The driven wheel of an indoor carrier is mounted on one side of its gear case, on this axle. Datum: the wheel's mid-plane, x = 0, in mm along the axis.

- Wheel hub: centring bore 30, web from x 10 to 20, five holes for M8 on a circle of 48. The wheel must come off without opening the case.
- Case face at x 32; lip seal 35 x 52 x 7 behind it.
- Bearing 6305 (25 x 62 x 17), x 40 to 57.
- Gear: bore 20, length 20, x 57 to 77, with a keyway for a 6 x 6 key.
- Bearing 6204 (20 x 47 x 14), x 77 to 91. The case cover allows the axle to reach x 96.
- Load: 1.5 kN on the wheel, 69 N m peak torque, 150 rpm.
- Greased inside, floor dust outside. 120 a year.

Every fit shares one axis, so the axle is turned from 42CrMo4 bar with steps that fall from the wheel inward. Seal, bearing, gear and second bearing then go on in order.

A spigot of 30, 8 long, centres the wheel. A flange of 70 x 10, tapped for five M8, drives it and stays 2 mm off the case. Next come the 35 seal track and the 25 and 20 journals. The 25 journal is 0.5 shorter than its bearing, so the gear bears on the bearing's ring and not on the step. A circlip at x 91 holds the stack, and an 18 long key drives the gear.

The weakest section is the key seat's end toward the wheel, at x 58. The far bearing's 2.05 kN acts 26 mm away: 53 N m, or 83 N/mm² with the seat taken off. With peak torque and its tooth forces the combined stress is about 130 N/mm², modest for this steel.

At the steps at x 40 and x 56.5, 60 and 56 N m of bending reverse with every turn. A sharp inner corner there would raise the local stress three times or more and could start a crack; a radius keeps that to about two and a half times. The first has 0.8, which clears the 6305's own corner of 1.1, and the second 0.4, which the 0.5 in front of the gear leaves room for.

If the seal track were only turned, dust under the lip would groove it, and turning marks can carry grease out. So it is induction hardened to about 55 HRC, 1 deep, and then plunge ground to Ra 0.2 to 0.8. The grinding begins at x 32, where the seal does, and so keeps 2 off the flange. The journals are finished after the hardening, which can move them.

CAD program (FreeCAD, mm):

```python
"""Wheel axle. z = 0 is the spigot's free end, at x 12 in the brief; z runs into the case as the brief's x does, and x here runs across the axle."""

import math
import FreeCAD as App
import Part
from FreeCAD import Vector

WHEEL_PCD = 48
WHEEL_WEB = (10, 20)
CASE_X = 32
CASE_WALL = 25
CASE_T = 45
SEAL_TRACK = 35  # induction hardened to about 55 HRC, then plunge ground to Ra 0.2 to 0.8 from x 32 in the brief
SHAFT_D = 20
SNUG = 0.01
PLAY = 0.04
EASE = 0.5
BEARINGS = {"6001": (12, 28, 8), "6204": (20, 47, 14), "6305": (25, 62, 17), "6805": (25, 37, 7)}
KEY_W = 6
WHEEL_KEY_L = 18
KEY_DEEP = 3.5
CIRCLIP_GROOVE = (19, 1.3)  # DIN 471 on a shaft of 20
WHEEL_AXLE = [(30 - PLAY, 8), (70, 10), (SEAL_TRACK, 10), (25 + SNUG, 16.5, 0.8), (20 + SNUG, 38.5, 0.4)]  # spigot, flange, seal track, two journals with the radii of their inner corners
WHEEL_AXLE_X = WHEEL_WEB[1] - WHEEL_AXLE[0][1]
WHEEL_AXLE_KEY = CASE_X + (CASE_WALL + CASE_T) / 2 - WHEEL_AXLE_X
WHEEL_AXLE_CLIP = CASE_X + CASE_T + BEARINGS["6204"][2] - WHEEL_AXLE_X


def polar(radius, degrees):
    return radius * math.cos(math.radians(degrees)), radius * math.sin(math.radians(degrees))


def ring_of(pcd, count, first=0):
    return [polar(pcd / 2, first + k * 360 / count) for k in range(count)]


def outline(*corners):
    """A face in the XZ plane through corners (x, z) or (x, z, radius)."""
    points, marks = [Vector(c[0], 0, c[1]) for c in corners], []
    for k, corner in enumerate(corners):
        here, radius = points[k], corner[2] if len(corner) > 2 else 0
        if not radius:
            marks.append((here, here))
            continue
        a = (points[k - 1] - here).normalize()
        b = (points[(k + 1) % len(points)] - here).normalize()
        half = a.getAngle(b) / 2
        reach = radius / math.tan(half)
        middle = here + (a + b).normalize() * (radius * (1 / math.sin(half) - 1))
        marks.append((here + a * reach, middle, here + b * reach))
    edges = []
    for k, m in enumerate(marks):
        if (marks[k - 1][-1] - m[0]).Length > 1e-6:
            edges.append(Part.LineSegment(marks[k - 1][-1], m[0]).toShape())
        if len(m) == 3:
            edges.append(Part.Arc(*m).toShape())
    return Part.Face(Part.Wire(edges))


def contour(steps):
    """(radius, z) along turned steps (diameter, length) or (diameter, length, radius of the inner corner where it begins), with a chamfer on every outer corner."""
    points, z = [], 0
    for k, (d, length, *corner) in enumerate(steps):
        first, last = (not 0 <= j < len(steps) or d > steps[j][0] for j in (k - 1, k + 1))
        points += [(d / 2 - EASE, z), (d / 2, z + EASE)] if first else [(d / 2, z, *corner)]
        z += length
        points += [(d / 2, z - EASE), (d / 2 - EASE, z)] if last else [(d / 2, z)]
    return points


def turned(outside):
    """The half section of a turned piece, to revolve about z."""
    return outline(*contour(outside), (0, sum(step[1] for step in outside)), (0, 0))


def keyway(z, length):
    """The seat of a round-ended key in a shaft of 20, on +x."""
    x, y, h = SHAFT_D / 2 - KEY_DEEP, KEY_W / 2, (length - KEY_W) / 2
    a, b = Vector(x, y, z - h), Vector(x, y, z + h)
    c, d = Vector(x, -y, z + h), Vector(x, -y, z - h)
    return Part.Face(Part.Wire([
        Part.LineSegment(a, b).toShape(),
        Part.Arc(b, Vector(x, 0, z + length / 2), c).toShape(),
        Part.LineSegment(c, d).toShape(),
        Part.Arc(d, Vector(x, 0, z - length / 2), a).toShape(),
    ]))


def groove(z):
    """The ring of a circlip's groove that begins at z."""
    radius, width = CIRCLIP_GROOVE[0] / 2, CIRCLIP_GROOVE[1]
    ring = Part.makeCylinder(radius + 2, width, Vector(0, 0, z))
    return ring.cut(Part.makeCylinder(radius, width + 2, Vector(0, 0, z - 1)))


WHEEL_HOLES = ring_of(WHEEL_PCD, 5)

axle = turned(WHEEL_AXLE).revolve(Vector(0, 0, 0), Vector(0, 0, 1), 360)
axle = axle.cut(groove(WHEEL_AXLE_CLIP))
axle = axle.cut(keyway(WHEEL_AXLE_KEY, WHEEL_KEY_L).extrude(Vector(SHAFT_D, 0, 0)))
for x, y in WHEEL_HOLES:
    axle = axle.cut(Part.makeCylinder(8 / 2, CASE_X, Vector(x, y, -1)))  # M8

result = axle
Part.show(result)
```
